The driven end of a ball screw needs its pulley. The shaft is 10 mm with a 3 × 3 × 16 key that stands 1.2 mm out of it, and this journal is 27.5 mm long. Belt: HTD 5M, 15 wide, 290 long, running to an equal pulley 85 mm away at the same speed. That other pulley doesn't guide the belt on both sides, so this one must. It goes onto the shaft with the belt already on it. A separate flange ring is available, 42 outside, 30.3 bore, 1 thick, and has to be fixed to the pulley for good. A bearing nut ends 0.8 mm before the journal begins; it is under 23 mm across. The housing leaves 53 mm for the diameter. Torque is 0.637 Nm, 1.91 at peak, at 3,000 rpm. 300 a year.

Belt and centre distance settle the teeth: (290 − 2 × 85) / 5 = 24, a pitch diameter of 38.2 mm. The blank is turned from 6061-T6, its teeth are milled and the keyway broached.

The toothed part is 16 mm wide for the 15 mm belt. One 42 mm flange is turned in one piece with it. A second solid flange would block the tooth cutter, so that side ends in a 30 mm seat for the loose ring. A thin lip is then swaged out to 32 mm to hold the ring. The lip is hollow, 27 mm inside, and clears the bearing nut.

A hub 26 across and 9 long, on the outer side, has two M4 set screws a quarter turn apart. With the teeth it fills the 27.5 mm journal. At peak the key presses 1.91 / 0.005 = 382 N on 1.2 × 13 mm, about 25 MPa.

The model, in CadQuery:

```python
"""Screw pulley. Its two flanges guide the belt; the lip is drawn swaged.
About the middle of the teeth, the hub toward -z and the keyway toward +x; the journal begins at z = 9."""

import math
import cadquery as cq

LEAD_IN = 0.5
SCREW_END_D = 10
TEETH = 24
BELT_PITCH = 5
PITCH_LINE = 0.57
GROOVE_R = 1.6
GROOVE_DEPTH = 2.2
TIP_R = 0.4
PULLEY_W, FLANGE_D, FLANGE_T, RING_T, HUB_D, HUB_L = 16, 42, 1.5, 1, 26, 9
SEAT_D = 30
SWAGE_D = 32
SWAGE_BORE = 27
SWAGE_T = 0.5
KEYS = {14: (5, 3, 2.3), 10: (3, 1.8, 1.4)}
PITCH_R = TEETH * BELT_PITCH / 2 / math.pi
PULLEY_R = PITCH_R - PITCH_LINE
PULLEY_BACK, PULLEY_FACE = -PULLEY_W / 2 - FLANGE_T - HUB_L, PULLEY_W / 2 + RING_T
SET_SCREW_Z = PULLEY_BACK + HUB_L / 2


def disc(d, low, high):
    return cq.Workplane("XY", origin=(0, 0, low)).circle(d / 2).extrude(high - low)


def pulley_teeth():
    grooves = (
        cq.Workplane("XY", origin=(0, 0, -PULLEY_W / 2))
        .polarArray(PULLEY_R - GROOVE_DEPTH + GROOVE_R + BELT_PITCH / 2, 0, 360, TEETH)
        .slot2D(BELT_PITCH + 2 * GROOVE_R, 2 * GROOVE_R)
        .extrude(PULLEY_W)
    )
    return (
        disc(2 * PULLEY_R, -PULLEY_W / 2, PULLEY_W / 2)
        .cut(grooves)
        .edges("|Z")
        .filter(lambda e: math.hypot(e.Center().x, e.Center().y) > PULLEY_R - 0.01)
        .fillet(TIP_R)
    )


bore = SCREW_END_D
lip_d = SWAGE_D
lip_h = SWAGE_T

key, _, depth = KEYS[bore]

hub = disc(HUB_D, PULLEY_BACK, PULLEY_BACK + HUB_L).faces("<Z").edges().chamfer(LEAD_IN)
lip = (
    cq.Workplane("XY", origin=(0, 0, PULLEY_FACE))
    .circle(lip_d / 2)
    .circle(SWAGE_BORE / 2)
    .extrude(lip_h)
)
part = (
    pulley_teeth()
    .union(disc(FLANGE_D, PULLEY_BACK + HUB_L, -PULLEY_W / 2))
    .union(hub)
    .union(disc(SEAT_D, PULLEY_W / 2, PULLEY_FACE))
    .union(lip)
)

part = (
    part.cut(disc(bore, PULLEY_BACK, PULLEY_FACE))
    .edges("%CIRCLE")
    .filter(lambda e: abs(e.radius() - bore / 2) < 0.01)
    .chamfer(LEAD_IN)
)

keyway = (
    cq.Workplane("XY", origin=(0, 0, PULLEY_BACK))
    .center((bore / 2 + depth) / 2, 0)
    .rect(bore / 2 + depth, key)
    .extrude(PULLEY_FACE - PULLEY_BACK)
)
part = part.cut(keyway)

# set screws toward -x and +y
for plane in ("YZ", "XZ"):
    part = part.cut(
        cq.Workplane(plane, origin=(0, 0, SET_SCREW_Z)).circle(4 / 2).extrude(-HUB_D / 2)
    )

result = part
```
